A rat gives the command "ahead" by touching level bars across the front of its cab. This part supplies two neighbouring bars. Datum: midway between them on the cab's centreline, y left, z up.

- Bars at z = ±12.5, straight across the cab and bare, to conduct a few microamperes.
- Each passes through 2.5 mm holes in both side walls. The walls are 0.8 mm PET with outer faces at y = ±58.7, and the part is fitted after the cab is closed in front.
- The whole rat, 5.9 N, may hang on the middle of one bar without bending it for good.
- Outside the left wall an upright 2 mm wire, centred at y = 62 and 2 mm behind the bars' centres, must touch both bars so that it can be soldered.
- No end may be within the animal's reach, and the part must not pull out.
- Two per cab, 20 a year.

One hairpin of hard-drawn copper wire makes both bars, conducts, and takes solder.

The span is about 117 mm, so the rat at mid-span makes 5.9 × 117/4 = 173 N mm. In 2 mm wire that is 220 MPa against a yield of 300. A 1.5 mm wire would reach about 520 and stay bent.

The closed end, with 3 mm bends, stays outside the right wall and stops the hairpin there. The legs are left straight so that they can be pushed through all four holes from the right. Their ends are then turned toward each other outside the left wall, at a 2 mm radius with 5 mm of straight wire. These ends lock the part in, and they lie at y = 62 along the upright wire, which gives each joint a length to solder instead of a single point.

The model, in build123d:

```python
"""Front grid."""

import math
from build123d import *

WIRE_D = 2
WIRE_BEND = 3
HOOK_R = 2
CLINCH_L = 5
BAR_PITCH = 25
BAR_Y = 62


def bent_wire(corners, diameter, radius):
    with BuildPart() as wire:
        with BuildLine() as path:
            FilletPolyline(*corners, radius=radius)
        with BuildSketch(Plane(corners[0], z_dir=Vector(corners[1]) - Vector(corners[0]))):
            Circle(diameter / 2)
        sweep(path=path.line, transition=Transition.ROUND)
    return wire.part


def hairpin_path(turned):
    """Two front bars. The hairpin is pushed through both side walls from the right, and its ends are then turned toward each other."""
    half, straight = BAR_PITCH / 2, BAR_Y + HOOK_R * (math.pi / 2 - 1) + CLINCH_L
    end = [(0, BAR_Y, half), (0, BAR_Y, half - HOOK_R - CLINCH_L)] if turned else [(0, straight, half)]
    upper = [(0, -BAR_Y - WIRE_D / 2, half), *end]
    return upper[::-1] + [(x, y, -z) for x, y, z in upper]


corners = hairpin_path(True)

result = bent_wire(corners, WIRE_D, [HOOK_R, *[WIRE_BEND] * (len(corners) - 4), HOOK_R])
```
